A robot claw keeps its fingers parallel by hanging each one on a driven crank and on links that copy the crank's motion. This is the link.
- It joins a fixed M3 pivot on the claw's frame to an M3 pivot on the finger. The crank is 31 mm between its centres, and the link must match it.
- Each finger has two links, one above and one below, on the same pins.
- The other finger's fixed pivot is 10 mm away, with its links in the same layers.
- The finger's own crank, 9 mm wide, lies in the lower link's layer. At the closed end of the swing its centre line passes 8.51 mm from the link's fixed pivot.
- When the servo stalls on a gripped block, the pair pulls with about 100 N.
- It swings through 64°, dry, in daily lessons. Play at the pivots shows up several times larger at the fingertips.
- 6,000 a year, so it has to be simple.

Play is what matters here, not strength. Each link pulls with 50 N, and a waist of 4 x 3 mm sees 50 / 12 = 4 MPa. So the link can be a slim flat bar with two eyes, laser-cut from 3 mm 5052 plate.

The cut holes alone would be too loose and rough for a pivot. Both are reamed to 3.05 mm for the M3 pins, 31 mm apart. The 3 mm thickness gives the pin some length to bear on.

The eyes are 7 mm across, which leaves about 2 mm of metal round the hole. Beside the other finger's link, 10 mm away, 3 mm stays free. The finger's own crank comes closer: at the closed end of the swing the eye clears it by 8.51 - 4.5 - 3.5 = 0.51 mm. An 8 mm eye would leave only 0.01 mm. The pivots' play uses that up, so the two could rub. Fillets of 2 mm run the waist into the eyes. The link is the same either way up and either way round, so one piece serves all four places and can't be fitted wrongly. Tumbling takes off the burrs that would rub on its neighbours.

CAD program (build123d, mm):

```python
"""Guide link."""

from build123d import *

CORNER_R = 2
PLATE = 3
LINK_L = 31                  # cranks and guide links: a parallelogram
GUIDE_W = 4
GUIDE_EYE = 7                # clears the finger's own crank at the closed end
PIVOT_HOLE = 3.05

with BuildPart() as p:
    with BuildSketch() as s:
        Rectangle(LINK_L, GUIDE_W, align=(Align.MIN, Align.CENTER))
        with Locations((0, 0), (LINK_L, 0)):
            Circle(GUIDE_EYE / 2)
        fillet([v for v in s.vertices() if abs(abs(v.Y) - GUIDE_W / 2) < 0.01], CORNER_R)
    extrude(amount=PLATE)
    with Locations((0, 0), (LINK_L, 0)):
        Hole(PIVOT_HOLE / 2)

result = p.part
```
